- One of four fixed studs from which a wiping-pad holder hangs under a floor robot: 1,200,000 a year.
- Datum: the underside of the robot's plastic cover, z 0, upward positive.
- Cover: a boss 7 mm across with a 3.16 mm through hole, 8 mm long from z 0. The stud must never loosen or turn out.
- The holder's fork slides on from the side. Its lip lies between z -0.2 and z -1.5, with a slot 5.2 mm wide.
- Below the lip the fork leaves a pocket 10 mm wide, which widens to 10.6 mm at the pad. The pad begins at z -6.5.
- Side load: up to 9 N on one stud, at the lip.
- Water and cleaning agent; slid on and off every few days.

A moulded plastic stud would wear under the sliding fork, and turning 1.2 million studs wastes steel. Cold heading makes them from wire with almost no scrap. C10C is soft enough for it, and nickel plating guards it from the water.

The neck is 5 mm across and 1.6 mm long, so the 1.3 mm lip slides with 0.3 mm of play. The head is 9 mm across and 1.6 mm thick. It overlaps the slot by 1.9 mm a side, fits the pocket, and ends 3.3 mm above the pad.

The shank is 3.2 mm and 7 mm long, with a tapered tip to start it in the 3.16 mm hole. The step from 5 to 3.2 mm seats on the cover. It goes in hot and could sink into the plastic, so a rim on the press tool lands on the cover and sets the depth.

A plain shank would miss the need never to loosen. It would be only 0.04 mm over its hole, while a moulded hole strays by about 0.05 mm and a headed shank by 0.03 mm, so some studs would start up to 0.04 mm loose, and creep of the plastic would slacken the rest. So the shank has a rolled diamond knurl, 3.35 mm across its crests, from z 1 to z 6, and is pressed in hot; that still bites by 0.11 mm in the widest hole. The model shows the knurl as a plain band at its crests. The softened plastic flows into the knurl, which then holds against pull and turning by its shape, and little stress stays in the boss for the cleaning agent to crack.

Bending is slight: 9 N × 0.85 mm on the 3.2 mm shank gives 2.4 MPa.

The model, in OpenSCAD:

```openscad
// Mop stud.

$fn = 96;

STUD_NECK = 1.6;
STUD_HEAD = 1.6;
KNURL = [3.35, 1, 6];  // diameter across the crests, start and end

neck = -STUD_NECK;
head = -STUD_NECK - STUD_HEAD;
crest = KNURL[0] / 2;
low = KNURL[1];
high = KNURL[2];

// Points of a quarter circle about c, counter-clockwise from angle start
function quarter(c, r, start) =
    let (steps = $fn / 4)
    [for (i = [0:steps])
        let (a = start + 90 * i / steps)
        c + r * [cos(a), sin(a)]];

module stud() {
    // The rolled diamond knurl is drawn as a plain band at its crests
    rotate_extrude()
        polygon(concat(
            [[0, head]],
            quarter([4.5 - 0.4, head + 0.4], 0.4, -90),
            quarter([4.5 - 0.3, neck - 0.3], 0.3, 0),
            [[2.5, neck], [2.5, 0], [1.6, 0],
             [1.6, low], [crest, low], [crest, high], [1.6, high],
             [1.6, 6.6], [1.3, 7], [0, 7]]
        ));
}

stud();
```
